- Body of a joint drive in a robot arm. Datum: the gear's seat, z toward the gear.
- An end shield with the front shaft bearing lies on this part at z = −4; its 76 mm spigot reaches z = −7.
- Stator: 76 mm outside, iron from z = −13 to −29, windings 5 mm beyond at each end; bonded in.
- Rear bearing: 25 × 37 × 7, sliding, with a 1.5 mm wave spring behind it, its front at z = −35.
- The link has a 110 mm bore with a ledge at z = −9, open to 92 mm inside. Twelve M4 screws on a 102 mm circle come from the gear's side; four M2.5 at its quarters hold the gear. On the same circle, at 30° from x toward y, the ledge has a pocket 5.7 mm wide and 3.5 mm deep for the head of an M3 key screw.
- Behind, at about z = −44: a 54 mm brake (three M2.5 on 47 mm), and a carrier with a 55 mm bore (three M2.5 on 62 mm).
- Motor and thermistor leads leave to the rear.
- Gear torque 204 N m at peak, motor 3.2 N m; motor heat goes to the link.
- 2,000 a year.

The two shaft bearings must line up, and one of them sits in another piece. So one 76 H7 bore serves both the stator and the shield's spigot, and is turned together with the rear bearing's pocket. Bar of 6061-T6 suits that, and carries heat well.

The flange is 5 mm thick and 109.9 mm across. The gear's 204 N m passes through it by clamping: twelve M4 screws at, say, 5 kN and a friction of 0.15 hold 12 × 5,000 × 0.15 × 0.051 = 459 N m. The barrel behind only takes the torques of the motor and the brake, so a 3 mm wall will do; at 82 mm it clears the link's ledge.

The stator stops on a 1 mm shoulder. The rear floor is 9.5 mm thick: 7 for the bearing, 1.5 for the spring and 1 for the lip that backs it.

A low pilot of 54.96 mm on the rear centres the carrier. A screw head under the flange clocks the drive in its link.

The model, in build123d:

```python
"""Motor housing 25."""

import math
from dataclasses import dataclass
from functools import cache
from build123d import *

FIT = 0.04  # play of a spigot, taken off its diameter
SLIDE = 0.1  # the same, in the bore of a casting
SPIGOT_PLAY = 0.02  # a link's skirt slides onto its torque sensor, as H6 on g6
FLOAT = 0.02  # play round the sprung rear bearing, the encoder's bearing and in the encoders' hubs
EDGE = 0.4  # lead-in chamfer
PITCH = {2: 0.4, 2.5: 0.45, 3: 0.5, 4: 0.7, 5: 0.8, 6: 1, 8: 1}  # M8 is the fine thread of panel fittings
TAP_DRILL = {2: 1.6, 2.5: 2.05, 3: 2.5, 4: 3.3, 5: 4.2, 6: 5, 8: 7}
CLEARANCE = {2: 2.4, 2.5: 2.9, 3: 3.4, 4: 4.5, 5: 5.5, 6: 6.6, 8: 9}
HEAD_D = {2: 3.8, 2.5: 4.5, 3: 5.5, 4: 7, 5: 8.5, 6: 10}  # ISO 4762
QUARTERS = (0, 90, 180, 270)
DIAGONALS = (45, 135, 225, 315)
BEARING_W = 7
SPRING_H, SPRING_LIP = 1.5, 1
NECK_H = 5
TUBE_WALL = 1
BOARD_T = 1.6
BOARD_POST = 4
SMALL_SCREW = 2.5
POST_ANGLES, BRAKE_ANGLES = (30, 150, 270), (0, 120, 240)
LEAD_ANGLE = 122
NOTCH_ANGLES = (215, 325)
PROBE_LEAD = 2.2
PROBE_HOLE = 2.1
HUB_H = 4
ENCODER_GAP = 2  # from the rings to the reader's board
CARRIER_PILOT, CARRIER_FLOOR, CARRIER_SCREW = 1, 3, 35
LEG_SIDES = (-1, 1, 1)
LEG_SPAN = 6


@dataclass(frozen=True)
class Core:
    """Shaft, bearings, brake, encoders, carrier and board; gear sizes 20 and 25 share the large set."""

    name: str
    tube_d: float
    bore: float  # of the motor shaft
    seal_d: float
    front: tuple  # bearing: bore, outside
    rear: tuple
    hub: tuple
    stack: float  # length of the stator's iron
    winding: float  # overhang of the winding at each end
    shaft_top: float
    nose: tuple  # the shaft's end, under its seal and in the wave generator; the seal's outside
    cam_screw: float
    cam_web: float  # the wave generator, under its screws' heads
    shaft_material: str
    brake_d: float
    brake_h: float
    brake_pcd: float
    brake_screw: float
    encoder_d: float
    lead_hole: float
    post_pcd: float
    carrier_d: float
    board_d: float
    pad: tuple  # the thermal pad: length, width
    bridge_y: float  # the row of MOSFETs over it
    cable_d: float  # a core of the trunk that leaves this joint
    phase_d: float

    tube_bore = property(lambda c: c.tube_d - 2 * TUBE_WALL)
    iron_top = property(lambda c: -BEARING_W - 1 - c.winding)
    floor = property(lambda c: c.iron_top - c.stack - c.winding - 1)
    back = property(lambda c: c.floor - BEARING_W - SPRING_H - SPRING_LIP)
    rear_face = property(lambda c: Pos(0, 0, c.back) * Rot(180, 0, 0))
    magnet_seat = property(lambda c: c.rear[0] + 3)
    tail_d = property(lambda c: c.rear[0] - 0.5)
    tail_flats = property(lambda c: c.rear[0] - 2)
    ring_seat = property(lambda c: c.rear[0] - 3)
    cam_pcd = property(lambda c: (c.nose[0] + c.seal_d) / 2)
    cam_screw_length = property(lambda c: c.cam_web + 5)
    carrier_bore = property(lambda c: c.brake_d + 1)
    floor_r = property(lambda c: c.carrier_bore / 2 - 0.8)
    lead_r = property(lambda c: (c.carrier_bore + c.lead_hole) / 2 + 0.1)
    probe = property(lambda c: c.rear_face * Rot(0, 0, NOTCH_ANGLES[0]) * Pos(c.carrier_bore / 2 + 1.2, 0, 0))
    bead = property(lambda c: c.probe * Pos(0, 0, c.back - c.floor - 0.3) * Rot(0, 45, 0) * Pos(0, 0, -PROBE_LEAD))
    reader_pcd = property(lambda c: c.encoder_d + 6.5)
    pad_y = property(lambda c: c.hub[1] / 2 + 2.5 + c.pad[1] / 2)
    # heights over the motor's rear face
    shoulder = property(lambda c: c.brake_h + 0.5)
    tail_h = property(lambda c: c.shoulder + HUB_H)
    track = property(lambda c: c.tail_h + 2.5)
    tube_end = property(lambda c: c.track + HUB_H)
    hub_bearing = property(lambda c: c.tube_end + 1)
    reader = property(lambda c: c.track + ENCODER_GAP)
    deck = property(lambda c: c.reader + BOARD_T + CARRIER_FLOOR)
    board = property(lambda c: c.deck + BOARD_POST)


LARGE = Core("large", tube_d=15, bore=19, seal_d=21, front=(30, 42), rear=(25, 37), hub=(15, 21), stack=16, winding=5, shaft_top=20,
             nose=(30, 37), cam_screw=2.5, cam_web=3,
             shaft_material="alloy steel 42CrMo4", brake_d=54, brake_h=16, brake_pcd=47, brake_screw=25, encoder_d=40, lead_hole=5,
             post_pcd=62, carrier_d=68, board_d=70, pad=(32, 8), bridge_y=20.5, cable_d=2.3, phase_d=2)


@dataclass(frozen=True)
class Size:
    """A joint size, named after the hat-type strain wave gear that it is built round."""

    name: str
    core: Core
    gear_d: float
    ring_h: float
    gear_h: float
    spline_d: float
    flex_d: float
    pilot_d: float
    outer_pcd: float
    inner_pcd: float
    screw: float
    count: int
    spline_count: int
    mount_length: float
    gear_screw_length: float
    sensor_screw_length: float
    plate_t: float
    flange_t: float
    seat_d: float
    seat_t: float
    insert: tuple  # the threaded inserts of a deep seat: outside thread, its pitch, drill
    key_screw: float
    stator_d: float
    stator_bore: float
    housing_d: float
    sensor_d: float
    head_d: float  # the spigot of the next link
    o_rings: tuple  # their bores: under the flexspline's brim, on the circular spline
    floor_t: float
    head_t: float
    link_screw: float
    pin: float
    pin_length: float
    pin_pcd: float
    radial: tuple  # angles of the next link's screws round the spigot
    radial_z: float
    radial_screw: tuple  # its length, and how much of that lies in the link
    axial: tuple  # angles of a web's screws
    ratio: int
    rated: float
    peak: float

    pitch = property(lambda s: 360 / s.count)
    angles = property(lambda s: [(k + 0.5) * s.pitch for k in range(s.count)])
    spline_angles = property(lambda s: s.angles if s.spline_count == s.count else [k * 360 / s.spline_count for k in range(s.spline_count)])
    output_angles = property(lambda s: [a for a in s.spline_angles if a not in QUARTERS])  # four of sixteen give way to the link's screws
    seat = property(lambda s: -s.plate_t - s.flange_t)
    spigot_d = property(lambda s: s.head_d - SPIGOT_PLAY if s.radial else s.head_d)
    neck_r = property(lambda s: (s.inner_pcd - HEAD_D[s.screw]) / 2 - 0.75)
    neck_z = property(lambda s: s.gear_h + s.floor_t)
    head_z = property(lambda s: s.neck_z + NECK_H)
    top = property(lambda s: s.head_z + s.head_t)
    head_room = property(lambda s: max(s.core.shaft_top + s.core.cam_web + s.core.cam_screw + 1 - s.gear_h, 0))  # over the cam's screws
    pin_proud = property(lambda s: s.pin_length - PIN_SEAT)
    gear_screw_z = property(lambda s: s.seat + 0.5 + s.gear_screw_length)
    pin_angle = property(lambda s: 0 if s.axial else 11)


def in_pairs(angles, spread):
    return tuple(a + side * spread for a in angles for side in (-1, 1))


SIZE25 = Size("25", LARGE, gear_d=110, ring_h=22, gear_h=34, spline_d=85, flex_d=63, pilot_d=88, outer_pcd=102, inner_pcd=77,
              screw=4, count=12, spline_count=16, mount_length=40, gear_screw_length=25, sensor_screw_length=20, plate_t=4, flange_t=5,
              seat_d=92, seat_t=8, insert=(6.5, 0.75, 6.1), key_screw=3, stator_d=76, stator_bore=48, housing_d=82,
              sensor_d=92, head_d=92, o_rings=(92, 68), floor_t=4, head_t=11, link_screw=5, pin=3, pin_length=20, pin_pcd=77,
              radial=in_pairs(DIAGONALS, 11.25), radial_z=48.6, radial_screw=(12, 5), axial=in_pairs(QUARTERS, 9.5), ratio=120, rated=87, peak=204)
PIN_SEAT = 6


@dataclass(frozen=True)
class Holes:
    """Like holes; each goes down -z from its place. kind: drill, flat (flat-bottomed), mill (a plunged end mill), ream or tap."""

    name: str
    places: list
    d: float
    depth: float
    kind: str = "drill"
    through: bool = False
    above: float = 0  # how far over its place the metal may begin
    sink: float = 0  # diameter of a countersink at its place

    drill_d = property(lambda h: TAP_DRILL[h.d] if h.kind == "tap" else round(h.d - 0.2, 1) if h.kind == "ream" else h.d)
    run_out = property(lambda h: 0 if h.through else 3 * PITCH[h.d] if h.kind == "tap" else 1 if h.kind == "ream" else 0)


def on_circle(pcd, angles, z=0, at=Pos(), flip=False):
    """Places on a pitch circle that look along +z, or -z if flipped."""
    return [at * Rot(0, 0, a) * Pos(pcd / 2, 0, z) * Rot(180 * flip, 0, 0) for a in angles]


def half_section(points):
    """The sketch of a turned shape from (radius, z) corners."""
    with BuildSketch(Plane.XZ) as sketch:
        with BuildLine():
            Polyline(*points, close=True)
        make_face()
    return sketch.sketch


def turned(points, at=Pos()):
    """A solid of revolution, to add or to cut with."""
    return Solid.revolve(half_section(points).face(), 360, Axis.Z).moved(at)


def chamfered(points, size=EDGE):
    """Corners, listed anticlockwise, with a chamfer on each square outside edge."""
    corners, out = [Vector(p) for p in points], []
    for k, here in enumerate(corners):
        before, after = corners[k - 1] - here, corners[(k + 1) % len(corners)] - here
        if here.X > 0 and after.normalized().cross(before.normalized()).Z > 0.99 and min(before.length, after.length) > 2 * size:
            out += [here + before.normalized() * size, here + after.normalized() * size]
        else:
            out.append(here)
    return [(p.X, p.Y) for p in out]


def drill(*patterns):
    """Cuts hole patterns in the part that is being built."""
    for h in patterns:
        r, pilot, end = h.d / 2, h.drill_d / 2, h.depth + h.run_out
        mouth = [(h.sink / 2 + h.above, h.above), (r, r - h.sink / 2)] if h.sink else [(r, h.above)]
        points = [(0, h.above), *mouth, (r, -h.depth)]
        if h.run_out:
            points += [(pilot, -h.depth), (pilot, -end)]
        points.append((0, -end if h.through or h.kind in ("flat", "mill") else -end - 0.6 * pilot))
        tool = turned(points)
        add([tool.moved(at) for at in h.places], mode=Mode.SUBTRACT)


def motor_housing_profile(s):
    c, bore, bearing = s.core, s.stator_d / 2, (s.core.rear[1] + FLOAT) / 2
    rim, iron_end, pocket = (s.gear_d - SLIDE) / 2, c.iron_top - c.stack, c.back + SPRING_LIP
    pilot, rebate = (c.carrier_bore - FIT) / 2, c.back + CARRIER_PILOT
    return chamfered([(bearing - 2, c.back), (pilot, c.back), (pilot, rebate), (s.housing_d / 2, rebate), (s.housing_d / 2, s.seat), (rim, s.seat),
                      (rim, -s.plate_t), (bore, -s.plate_t), (bore, iron_end), (bore - 1, iron_end), (bore - 1, c.floor), (bearing, c.floor),
                      (bearing, pocket), (bearing - 2, pocket)])


def carrier_screw_angles(c):
    return [a + side * math.degrees(2 * LEG_SPAN / c.post_pcd) for a, side in zip(POST_ANGLES, LEG_SIDES)]


def motor_housing_holes(s):
    c, top, wall = s.core, -s.plate_t, s.core.floor - s.core.back
    engaged = CARRIER_SCREW - c.deck - CARRIER_PILOT
    return [
        Holes("mounting holes", on_circle(s.outer_pcd, s.angles, top), CLEARANCE[s.screw], s.flange_t, through=True),
        Holes("gear screws", on_circle(s.outer_pcd, QUARTERS, top), SMALL_SCREW, s.flange_t, "tap", True),
        Holes("key screw", on_circle(s.outer_pcd, [s.pitch], top), s.key_screw, s.flange_t, "tap", True),
        Holes("brake screws", on_circle(c.brake_pcd, BRAKE_ANGLES, 0, c.rear_face), SMALL_SCREW, wall, "tap", True),
        Holes("carrier screws", on_circle(c.post_pcd, carrier_screw_angles(c), -CARRIER_PILOT, c.rear_face), SMALL_SCREW, engaged + 0.7, "tap"),
        Holes("motor lead", on_circle(2 * c.lead_r, [LEAD_ANGLE], 0, c.rear_face), c.lead_hole, wall + c.winding, "mill"),
        Holes("thermistor lead", [c.probe], PROBE_HOLE, wall + 1),
    ]


@cache
def make_motor_housing(s):
    with BuildPart() as housing:
        revolve(half_section(motor_housing_profile(s)), Axis.Z)
        drill(*motor_housing_holes(s))
    return housing.part


result = make_motor_housing(SIZE25)
```
